An air-driven arm bends along a short chain, and this is its inner link; 240 a year. Take the line between its two pins as datum. The pins are hardened, 4 mm, 11 mm apart, and fixed in the neighbours, so the link turns on them by 22.5 degrees each.

Each neighbour has two cheeks with an 11 mm gap, 17 mm over their outsides. Their ends lie 4.2 mm past the pin, reach 15.5 mm below it, are bevelled by 22.5 degrees above it, and must meet a stop on the link, both straight and at full bend. An 8 mm air hose runs lengthwise 10.3 mm below the datum, 1.2 mm off the middle. A rubber tube of 27 mm bore, whose axis is 7.5 mm below the datum, lies on the link's back.

Worst load at a pin: 1.3 kN along the chain, or 14.4 N m sideways. There is no lubrication.

Dry turning on hardened pins calls for a bearing metal, so the link is phosphor bronze and needs no bushes. At 240 a year it is milled from both sides, and then from below to open the gap between its legs, which no cutter reaches from the sides.

The body is 10.9 mm thick, 0.1 less than the gap, with ends of 4.3 mm radius round each pin. The holes are reamed to 4.03 mm. Under 1.3 kN they see 1300 / (4 x 10.9) = 30 MPa. Sideways, the eye's section of 4.57 x 10.9 mm has a modulus of 90 mm³, so 14.4 N m give 160 MPa. That is the link's hardest case.

A rib 2.6 mm wide fills the space between the neighbours' ends and is the stop for both. Its two legs go down 15.5 mm, as far as the heels, and stand 10.9 mm apart, so the hose passes with 0.25 mm to spare on its nearer side. The rib's back has 3 mm radii, because square corners would cut into the rubber.

CAD program (CadQuery, mm):

```python
"""Chain block. A link with round ends. The neighbours' cheeks stop on the rib across its middle, whose two legs straddle the air hose.
The datum is the x axis, with one pin at the origin; the pins lie along z, and below is -y."""

import cadquery as cq

CHAIN_PITCH = 11
CHAIN_W = 17
CHEEK = 3
CHAIN_EYE = 4.3
CHAIN_HEEL = 15.5
CHAIN_BACK = 3
LINK_END = 4.2  # from a pin to the cheek's end and the link's rib: the heel butts there when the arm is straight, and a bevel at the full curl
FORK_GAP = CHAIN_W - 2 * CHEEK
CHAIN_RIB = CHAIN_PITCH - 2 * LINK_END
CHAIN_BLOCK_W = FORK_GAP - 0.1
CHAIN_PIN_D = 4

foot = cq.Workplane("XY", origin=(CHAIN_PITCH / 2, -CHAIN_HEEL, 0))
gap = foot.box(CHAIN_RIB, CHAIN_EYE + CHAIN_HEEL, CHAIN_BLOCK_W, centered=(True, False, True))
legs = (
    foot.box(CHAIN_RIB, CHAIN_EYE + CHAIN_HEEL, CHAIN_W, centered=(True, False, True))
    .edges("|X and >Y")
    .fillet(CHAIN_BACK)
    .cut(gap)
)

link = (
    cq.Workplane("XY", origin=(CHAIN_PITCH / 2, 0, 0))
    .slot2D(CHAIN_PITCH + 2 * CHAIN_EYE, 2 * CHAIN_EYE)
    .rarray(CHAIN_PITCH, 1, 2, 1)
    .circle((CHAIN_PIN_D + 0.03) / 2)
    .extrude(CHAIN_BLOCK_W / 2, both=True)
)

result = link.union(legs)
```
